We need the slideway for a removable battery in a cleanroom robot. One lies under each long edge of the pack, 400 a year in all.

The pack is 380 long, 290 wide and 82 high and weighs 14 kg. It is pushed in lengthwise by hand, and must end up within 0.5 mm sideways of its true place so that its plug meets the socket. Datum: the pack's middle when home, on top of the floor sheet. The sill is 215 mm along from there, and the deck's underside is 91 mm up. Sideways there is room to 155 mm from the centre line.

M4 nuts wait in the floor at 0 and ±100 mm along, 133.5 mm from the centre line. No grease, and no metal rubbing on metal.

Sliding without grease points to acetal, and at 400 a year I mill it from plate in one set-up. One piece both carries and guides the pack: a sole 5 mm thick and 24 mm wide lies under its edge, and a guide 8 mm wide and 20 mm high stands beside it with 0.5 mm of play. The pack then rides 4 mm below the deck.

The sole is 426 mm long and ends 2 mm short of the sill, where it ramps down to 0.5 mm so that the pack's edge climbs on without a bump. The guide is 370 mm long, and its last 30 mm flare by 6 mm to catch a pack that comes in askew.

Both ends are alike, so the same part turned round serves the other side. The three screws are countersunk 1.2 mm below the surface, so the pack never touches steel.

The model, in FreeCAD:

```python
"""Runner."""

import FreeCAD as App
import Part
from FreeCAD import Vector

CLEAR = {3: 3.4, 4: 4.5, 5: 5.5, 6: 6.6, 8: 9.0}
SINK = 2.24  # ISO 10642: head diameter over thread diameter
SOLE = (426, 24, 5)
GUIDE = (370, 8, 20)
FLARE = (30, 6)
RAMP_TIP, RUNNER_SCREW_X, RUNNER_HEAD = 0.5, (-100, 0, 100), 1.2  # the screws' heads lie so far under the battery
RUNNER_SINK = SINK * 4 + 2 * RUNNER_HEAD
RUNNER_SCREWS = [(x, -SOLE[1] / 2) for x in RUNNER_SCREW_X]


def above(points, z):
    return [Vector(x, y, z) for x, y in points]


def prism(points, direction):
    return Part.Face(Part.makePolygon(points + points[:1])).extrude(direction)


def drill(shape, places, diameter, depth):
    return shape.cut([Part.makeCylinder(diameter / 2, depth, p - Vector(0, 0, depth)) for p in places])


def chamfer_mouth(shape, places, diameter, mouth):
    depth = (mouth - diameter) / 2
    return shape.cut([Part.makeCone(diameter / 2, mouth / 2, depth, p - Vector(0, 0, depth)) for p in places])


def guide_plan():
    """Corners of a runner's guide, anticlockwise from the middle of the face that leads the pack."""
    half = [(GUIDE[0] / 2 - FLARE[0], 0), (GUIDE[0] / 2, FLARE[1]), (GUIDE[0] / 2, GUIDE[1])]
    return [(0, 0), *half, *[(-x, y) for x, y in reversed(half)]]


def make_runner():
    """The same at both ends, so that it serves on either side: the sole ramps down to the sill and the guide flares.

    The origin is on the floor sheet below the middle of the guide's inner face, 145.5 mm sideways of the pack's middle; y points away from the pack.
    """
    half = [(SOLE[0] / 2, 0), (SOLE[0] / 2, RAMP_TIP), (GUIDE[0] / 2, SOLE[2])]
    profile = [*half, *[(-x, z) for x, z in reversed(half)]]
    sole = prism([Vector(x, GUIDE[1], z) for x, z in profile], Vector(0, -(SOLE[1] + GUIDE[1]), 0))
    guide = prism(above(guide_plan()[1:], 0), Vector(0, 0, GUIDE[2]))
    runner = sole.fuse(guide).removeSplitter()
    runner = drill(runner, above(RUNNER_SCREWS, SOLE[2]), CLEAR[4], SOLE[2])
    return chamfer_mouth(runner, above(RUNNER_SCREWS, SOLE[2]), CLEAR[4], RUNNER_SINK)


result = make_runner()
Part.show(result)
```
